A floor robot's drying head has a curved rubber front blade that cleaners swap by hand. Please design what presses that blade evenly against its steel web.

- The blade is 3 mm thick and stands on the floor. Its front face is the hollow side of an arc of radius 637 mm, ending 300 mm to each side of the middle.
- The web behind it reaches from 18 to 45 mm above the floor, where a cover plate closes the top.
- Six M4 thumb screws, heads 16 mm across, enter the web 31 mm above the floor. They lie at 4.6, 13.8 and 23° to each side of the middle, seen from the arc's centre.

Below the web the blade must bend freely. It will be wet with detergent all its life. Quantity: 300 a year.

The blade needs pressure between the screws as well as under them, so the part is one continuous strip along the whole arc. I use stainless 304, 1.5 mm thick, for the wet; it is laser-cut flat with its holes, rolled to the curve and powder coated.

The strip is 26 mm high, from 18 to 44 mm above the floor. Its lower edge matches the web's, which leaves 18 mm of blade free to bend. Its upper edge stays 1 mm under the cover plate, so it goes in without forcing.

The screw line at 31 mm is the strip's middle, so both edges press alike. The screws are about 102 mm apart along the arc. Holes of 4.8 mm leave the M4 screws some play, so a cleaner can start all six before tightening any.

Cleaners take the strip off with wet hands, which square corners and raw laser-cut edges can cut. So its four corners are rounded to a radius of 3 mm in the flat cut, and I have all edges and holes deburred before coating.

The part in CadQuery (millimetres):

```python
"""Front band."""

import math
import cadquery as cq

SHEET = 3
FRONT_BLADE = (328, 640)
BLADE_HALF = 300
BLADE_H = 45
WEB_FOOT = 18
BAND_SCREW_Z = 31
BAND_SCREWS = 6
BAND = 1.5
BAND_CORNER = 3  # wet hands take the strip off; all edges and holes are deburred before coating


def blade_angle(blade):
    return math.degrees(math.asin(BLADE_HALF / blade[1]))


def band_angles(blade):
    """Screw angles along a blade, about the centre of its curve."""
    span = blade_angle(blade) - 5
    return [span * (2 * k / (BAND_SCREWS - 1) - 1) for k in range(BAND_SCREWS)]


def curved_strip(radius, thickness, z0, z1, half_angle):
    return (
        cq.Workplane("XZ")
        .moveTo(radius, z0)
        .lineTo(radius + thickness, z0)
        .lineTo(radius + thickness, z1)
        .lineTo(radius, z1)
        .close()
        .revolve(2 * half_angle, (0, 0, 0), (0, 1, 0))
        .rotate((0, 0, 0), (0, 0, 1), -half_angle)
    )


radius = FRONT_BLADE[1] - SHEET - BAND

band = (
    curved_strip(radius, BAND, WEB_FOOT, BLADE_H - 1, blade_angle(FRONT_BLADE))
    .edges("%LINE and #Z")
    .fillet(BAND_CORNER)  # the lowest and highest straight edges are the four corners
)

drill = (
    cq.Workplane("YZ", origin=(radius - 5, 0, BAND_SCREW_Z))
    .circle(4.8 / 2)
    .extrude(BAND + 10)
)
for angle in band_angles(FRONT_BLADE):
    band = band.cut(drill.rotate((0, 0, 0), (0, 0, 1), angle))

result = band
```
